The case is also the swinging arm of a robot's left drive wheel. Points are (y rearward, z up), axle at (0, 33); x is outward from the motor's mounting face.

- Pivot pin: 4 mm, (-67, 22), room x -22.8 to 9.8.
- Motor: (-50, 37), 6.4 mm boss, two M2.5 screws 17 apart, 68 degrees from y.
- Gear pins: 2 mm, (-39.8, 32.9), (-30.2, 38.2), (-16.4, 33), from x 1; gears start at x 3, 6.5, 3. Axle gear: 24.2 mm across.
- Axle bush: 10 mm outside, x -3.5 to 2.5.
- Lid: x 15.5, 2.2 mm screws at (-60, 48.5), (-28, 19.3), (6, 48.9).
- Stops: a rib at z 59 behind y -2, x 0 to 1.8; after 22 degrees of drop, a floor at z 20 from y 18 and x -0.5 on.
- A switch is pressed from (-65, 60) near full drop; its lever reaches in to x 0.8.
- Hub ring, 19.1 mm across, ends at x -1; keep hair out.
- Load: 36 N at x -10.5.
- 30,000 yearly.

Gear centres, bush and pivot must stay true to each other under load, so one moulding in glass-filled nylon holds them all. It is a tub open toward the lid, with a 2.5 mm floor and walls of about 1.9 mm.

The wheel pulls beside the case and twists it. A pivot tube 32 mm long and 9 mm across resists that, tied to the motor's end by a rib. Its bore is cored from both ends and then drilled through at 4.2 mm, which removes the draft and any step.

A finger on the floor's plane serves both stops. Its top is 20 mm long and takes 36 x 67 / 75 = 32 N; its slanted underside lies flat on the floor after 22 degrees. A round nub at (-65, 60) works the switch.

The bush sits in a 9.9 mm bore against a shoulder. Round it a ring, 20.6 mm inside, overlaps the hub's ring by 2 mm with a gap of about 0.7 mm, which hair hardly enters.

CAD program (CadQuery, mm):

```python
"""Left gear case. The program's x and y are the brief's y and z; its z is the brief's x, outward."""

import math
import cadquery as cq


def polar(r, angle, centre=(0, 0)):
    return centre[0] + r * math.cos(math.radians(angle)), centre[1] + r * math.sin(math.radians(angle))


def heading(a, b):
    return math.degrees(math.atan2(b[1] - a[1], b[0] - a[0]))


def swung(point, centre, angle):
    return polar(math.dist(point, centre), heading(centre, point) + angle, centre)


def meet(a, ra, b, rb):
    """The point ra from a and rb from b, left of the way from a to b."""
    d = math.dist(a, b)
    return polar(ra, heading(a, b) + math.degrees(math.acos((ra**2 + d**2 - rb**2) / (2 * ra * d))), a)


def centres(stage):
    module, pinion, wheel = stage
    return module * (pinion + wheel) / 2


DRAFT = 1.0
SLIM = 0.6
PLAY = 0.2
GRIP = 0.1
SMALL_BOSS, SMALL_PILOT, SMALL_CLEAR = 4.8, 1.7, 2.4  # for 2.2 tapping screws
LEAD_IN = 0.3
FLOOR_TOP = 20
WHEEL_D = 66
AXLE = (0, WHEEL_D / 2)
ARM_PIVOT = (-67, 22)
WHEEL_MOTOR = (-50, 37)
ARM_DROP = 22
CASE_X, CASE_FLOOR, CASE_DEPTH, CASE_R = 130.5, 2.5, 15.5, (14, 15.5)
CASE_SCREWS = [(-60, 48.5), (-28, 19.3), (6, 48.9)]
FINE, MIDDLE, COARSE = (0.5, 11, 33), (0.7, 12, 30), (0.8, 12, 29)  # module, pinion, wheel
FIRST_PIN, THIRD_PIN = polar(centres(FINE), -22, WHEEL_MOTOR), polar(centres(COARSE), 180, AXLE)
WHEEL_TRAIN = [WHEEL_MOTOR, FIRST_PIN, meet(FIRST_PIN, centres(FINE), THIRD_PIN, centres(MIDDLE)), THIRD_PIN, AXLE]
GEAR_PIN = (2, 16)
GEAR_SPANS = [(3, 10), (6.5, 15), (3, 14.7)]  # where each lies in the case
AXLE_D = 6
AXLE_SHOULDER = -5
INNER_BUSH = (AXLE_D, 10, 6)
PIVOT_PIN = (4, 40)
PIVOT_TUBE_X = (108, 140)
STOP_Z, STOP_LEDGE = 59, 18
MOTOR_370 = (24.4, 30.8, 6.4, 2, 8.5, 17)
DROP_NUB = (-65, 60)
DROP_NUB_R = 2.5


def discs(points, d, z=0):
    return cq.Workplane("XY", origin=(0, 0, z)).pushPoints(points).circle(d / 2)


def disc(d, at, z=0):
    return discs([at], d, z)


def link(a, ra, b, rb, z=0):
    """Two circles and their tangents."""
    way, lean = heading(a, b), math.degrees(math.acos((ra - rb) / math.dist(a, b)))
    return (
        cq.Workplane("XY", origin=(0, 0, z))
        .moveTo(*polar(ra, way + lean, a))
        .threePointArc(polar(ra, way + 180, a), polar(ra, way - lean, a))
        .lineTo(*polar(rb, way - lean, b))
        .threePointArc(polar(rb, way, b), polar(rb, way + lean, b))
        .close()
    )


def lead_in(at, d, z, size=LEAD_IN):
    """The cone that chamfers the upper mouth of a bore at z."""
    return cq.Solid.makeCone(d / 2 - 0.1, d / 2 + size, size + 0.1, cq.Vector(*at, z - size - 0.1), cq.Vector(0, 0, 1))


MOTOR_ANGLE = heading(WHEEL_MOTOR, FIRST_PIN) + 90  # the motor's screws stand clear of the first gear
LID_FACE = CASE_DEPTH + CASE_FLOOR
PIN_FOOT = (LID_FACE - GEAR_PIN[1]) / 2


def motor_screws(motor, at, angle):
    return [polar(motor[5] / 2, angle + turn, at) for turn in (0, 180)]


def case_plan(by=0, z=0):
    return link(WHEEL_MOTOR, CASE_R[0] + by, AXLE, CASE_R[1] + by, z)


LANDING = [swung((y, FLOOR_TOP), ARM_PIVOT, ARM_DROP) for y in (STOP_LEDGE + 6, STOP_LEDGE - 6)]  # lies on the floor when the wheel has dropped
STOP_FINGER = [(-7, 45), (-2, STOP_Z), (LANDING[0][0], STOP_Z), *LANDING, (LANDING[1][0], 43)]

tube = [x - CASE_X for x in PIVOT_TUBE_X]
case = (
    case_plan().extrude(CASE_DEPTH, taper=SLIM)
    .union(discs(CASE_SCREWS, SMALL_BOSS + 0.4).extrude(CASE_DEPTH, taper=SLIM))
    .union(cq.Workplane("XY").polyline(STOP_FINGER).close().extrude(CASE_FLOOR))
    .union(link(CASE_SCREWS[0], DROP_NUB_R - 0.2, DROP_NUB, DROP_NUB_R).extrude(CASE_FLOOR))
    .union(link(ARM_PIVOT, 4.5, WHEEL_MOTOR, 9).extrude(CASE_FLOOR + 1, taper=DRAFT))
    .union(link(ARM_PIVOT, 1.3, WHEEL_MOTOR, 1.3).extrude(tube[1], taper=SLIM))
    .union(disc(9, ARM_PIVOT).extrude(tube[1], taper=SLIM))
    .union(disc(9, ARM_PIVOT).extrude(tube[0], taper=SLIM))
    .cut(case_plan(-1.9, CASE_DEPTH).extrude(CASE_FLOOR - CASE_DEPTH, taper=SLIM))
    .cut(disc(PIVOT_PIN[0] + PLAY, ARM_PIVOT, tube[0]).extrude(tube[1] - tube[0]))
)

for pin, (low, _) in zip(WHEEL_TRAIN[1:4], GEAR_SPANS):
    case = case.union(disc(4.2, pin, CASE_FLOOR).extrude(low - PLAY - CASE_FLOOR, taper=DRAFT))
    case = case.cut(lead_in(pin, GEAR_PIN[0], low - PLAY))
case = case.cut(discs(WHEEL_TRAIN[1:4], GEAR_PIN[0], PIN_FOOT).extrude(CASE_DEPTH - PIN_FOOT))

case = (
    case.union(disc(INNER_BUSH[1] + 3.6, AXLE).extrude(AXLE_SHOULDER + 0.5, taper=DRAFT))
    .union(cq.Workplane("XY", origin=(*AXLE, 0)).circle(23.6 / 2).circle(20.6 / 2).extrude(-3))  # hair seal
    .cut(disc(INNER_BUSH[1] - GRIP, AXLE, CASE_FLOOR).extrude(-INNER_BUSH[2]))
    .cut(disc(AXLE_D + 0.8, AXLE, AXLE_SHOULDER).extrude(CASE_FLOOR - AXLE_SHOULDER))
    .cut(lead_in(AXLE, INNER_BUSH[1], CASE_FLOOR))
)

case = (
    case.cut(disc(MOTOR_370[2] + 0.1, WHEEL_MOTOR).extrude(CASE_FLOOR))
    .cut(discs(motor_screws(MOTOR_370, WHEEL_MOTOR, MOTOR_ANGLE), 2.8).extrude(CASE_FLOOR))
    .cut(discs(CASE_SCREWS, SMALL_PILOT, CASE_DEPTH - 8).extrude(8))
    .cut(discs(CASE_SCREWS, SMALL_CLEAR).extrude(CASE_DEPTH - 9.5, taper=DRAFT))
)

result = case
```
